Turned by a 14 mm vertical rod, this piece latches one end of a van door behind a fixed keeper and pulls the door onto its rubber seals as it closes. From the rod's axis, the keeper starts 15 mm toward the doorway's middle and its inner face lies 4 mm outward; the rod has a 5 mm cross hole for a pin, 55 degrees outward from the latched direction. There are 15 mm of room along the rod and 35 mm of radius to swing in, and a proximity switch, whose face stands 28 mm from the axis, must see metal about 2 mm away when latched. Shifting load pushes with up to 500 N; it is wet and salty there, and 12,000 are needed a year.

The switch sets the reach: a finger 26 mm long ends 2 mm from its face and laps the keeper by 11 mm. Latched, the finger's flat side lies 3.95 mm outward of the axis, which leaves 0.05 mm to the keeper and so holds the door firmly on its seals. As the finger swings outward, that side meets the keeper's near edge and levers the door in. Toward the tip it slopes back by 2.5 mm, which keeps the tip off the keeper.

Strength is no problem. With 500 N on the finger, its root of 15 x 10 mm sees about 11 MPa. The 10 mm thickness comes from the cross pin, which keeps 2.5 mm of metal above and below it, and it fits the 15 mm of room.

Stainless 304 stands the wet without a coating that the keeper would rub off. The outline and the 14.25 mm bore are laser-cut, the pin's hole is drilled across, and tumbling rounds the edges.

The model, in CadQuery:

```python
"""Lock cam. Its finger swings against the back of the keeper and levers the leaf onto its seals.
The upright rod's axis is drawn along y; x points to the doorway's middle and z outward."""

from math import cos, radians, sin
import cadquery as cq

HALF = 650
SKIN = 1
LEAF_X = 658
ROD_D = 14
ROD_DEPTH = 21

PROUD = LEAF_X - HALF
ROD_BORE = ROD_D + 0.25
BOSS_D = 24
ROD_PIN = (5, 22)  # ISO 8752
CAM_T = 10
KEEPER = (36, 15, 8)
KEEPER_AT = (15, ROD_DEPTH - PROUD - SKIN - KEEPER[2])  # its near edge and its inner face, from the rod
CAM_REACH = 26
PIN_TURN = 55  # the cross pin's angle to the finger, outward
PIN_PLANE = cq.Plane(
    origin=(0, 0, 0),
    xDir=(0, 1, 0),
    normal=(cos(radians(PIN_TURN)), 0, sin(radians(PIN_TURN))),
)

face = KEEPER_AT[1] - 0.05

finger = (
    cq.Workplane("XZ")
    .polyline([(0, -11), (CAM_REACH, -11), (CAM_REACH, face - 2.5), (CAM_REACH - 6, face), (0, face)])
    .close()
    .extrude(CAM_T / 2, both=True)
    .edges("|Y").edges(">X").fillet(2)
    .edges(cq.selectors.NearestToPointSelector((CAM_REACH - 6, 0, face))).fillet(6)
)

bore = cq.Workplane("XZ").circle(ROD_BORE / 2).extrude(CAM_T, both=True)
pin_hole = cq.Workplane(PIN_PLANE).circle(ROD_PIN[0] / 2).extrude(BOSS_D, both=True)

cam = (
    cq.Workplane("XZ")
    .circle(BOSS_D / 2)
    .extrude(CAM_T / 2, both=True)
    .union(finger)
    .cut(bore)
    .cut(pin_hole)
)

result = cam
```
